In a floor scrubbing robot, dirty water and air pass up from a removable squeegee holder into a fixed guide through an opening of 28 × 14 mm with 4 mm corners, and the joint between the two must hold a suction of 15 kPa. The guide has a recess round the opening, 38 × 24 mm with 9 mm corners and 2.3 mm deep, and the holder's flat top slides in sideways against the recess's rim, led by a 1.2 mm ramp on its front end. The guide's lips, which carry the holder, leave it 0.4 mm of play below the rim. The seal stays in the guide when the holder is taken out for rinsing, it lives in dirty water and detergent, and the yearly need is 1,000.

The holder arrives sideways, so the seal must give way easily and spring back. A soft ring of closed-cell EPDM foam does this, where solid rubber would need far more force for the same squeeze. Open cells would let air through and soak up the dirty water; EPDM stands the detergent.

I cut it with a steel-rule die from 3.18 mm sheet. The 2.3 mm recess squeezes it by 28% when the holder lies against the rim. Where the holder hangs 0.4 mm lower on the guide's lips, (3.18 − 2.7) / 3.18 = 15% is left, and the foam still touches it all round. Free, it stands 0.9 mm proud, less than the height of the holder's ramp, so the ramp rides under it instead of catching its edge.

The ring is 4.5 mm wide and leaves 0.5 mm to the recess's wall for the foam to spread. Its inner edge is flush with the opening, so no step collects dirt. Suction pulls a long side inward with only 0.015 × 28 × 2.3 = 1 N, and glue on the recess's floor holds that.

The model, in FreeCAD:

```python
"""Throat seal, drawn free. x runs along the squeegee and z up from the face that meets the holder; the opening's middle lies at x = 0, y = 49."""

import FreeCAD as App
import Part
from FreeCAD import Vector

SQUEEGEE_Y = 49
THROAT = (28, 14)
THROAT_R = 4
THROAT_SEAL = (4.5, 3.18)


def rounded(w, h, r, x=0, y=0):
    """A rectangle with corner radius r."""
    block = Part.makeBox(w, h, THROAT_SEAL[1], Vector(x - w / 2, y - h / 2, 0))
    corners = [e for e in block.Edges if abs(e.CenterOfMass.z - THROAT_SEAL[1] / 2) < 1e-6]
    return block.makeFillet(r, corners)


def throat(grow=0):
    return rounded(THROAT[0] + 2 * grow, THROAT[1] + 2 * grow, THROAT_R + grow, y=SQUEEGEE_Y)


seal = throat(THROAT_SEAL[0]).cut(throat())

result = seal
Part.show(result)
```
